A hinge pin that must come out with simple tools when a cleaning robot's brush head or lifting actuator is taken off.

- It passes a clevis 34 mm wide, with two reamed 12 mm eyes of 10.6 mm each and a slot of 12.8 mm between them.
- In the slot swings a part 12 mm wide with a bore of 12.03 mm, through up to 32 degrees.
- At one place a wall stands 7 mm from each side of the clevis; there the clevis is unscrewed and taken out before the pin.
- Load: 750 N across the pin, from the actuator.
- It must not creep out endways under vibration.
- Rain, dust, no regular greasing.
- Three per robot, 600 a year.

A headed pin with a spring clip holds itself both ways and comes out once the clip is off. Stainless 303 needs no coating that the swinging part could wear through, and it turns easily from bar.

The shank is 11.96 mm, a slip fit in the 12 mm eyes. The head is 16 mm across and only 2.5 mm high. At the other end a 9 mm groove, 1.15 mm wide, takes a standard E-clip 1.1 mm thick. The groove starts 34.2 mm from the head, which gives the clevis 0.2 mm of play. The shank ends 4 mm beyond the clevis, inside the 7 mm available.

The load bends the pin between the ears. Half of 750 N on a lever of about 8.7 mm is 3.3 N m, or 19 MPa. The groove weakens only the unloaded tail.

The part in FreeCAD (millimetres):

```python
"""Pivot pin."""

import FreeCAD as App
import Part
from FreeCAD import Vector

BRACKET_WIDTH = 34
PIVOT_PIN = 12
PIN_PLAY = 0.2


def clevis_pin(diameter, grip, groove):
    """The section of a headed pin with a groove for a DIN 6799 clip; z = 0 is under the head."""
    clip = E_CLIPS[groove][1] + 0.05
    start = -2.5
    edge = 0.3
    head = (diameter + 4) / 2
    shank = (diameter - 0.04) / 2
    neck = groove / 2
    low = grip + PIN_PLAY
    high = low + clip
    end = grip + 4
    points = [
        (0, start),
        (head - edge, start),
        (head, start + edge),
        (head, -edge),
        (head - edge, 0),
        (shank, 0),
        (shank, low - edge),
        (shank - edge, low),
        (neck, low),
        (neck, high),
        (shank - edge, high),
        (shank, high + edge),
        (shank, end - edge),
        (shank - edge, end),
        (0, end),
        (0, start),
    ]
    return Part.Face(Part.makePolygon([Vector(x, 0, z) for x, z in points]))


E_CLIPS = {6: (12, 0.7), 9: (18.5, 1.1)}  # DIN 6799 by groove: outside, thickness

result = clevis_pin(PIVOT_PIN, BRACKET_WIDTH, 9).revolve(Vector(0, 0, 0), Vector(0, 0, 1), 360)
Part.show(result)
```
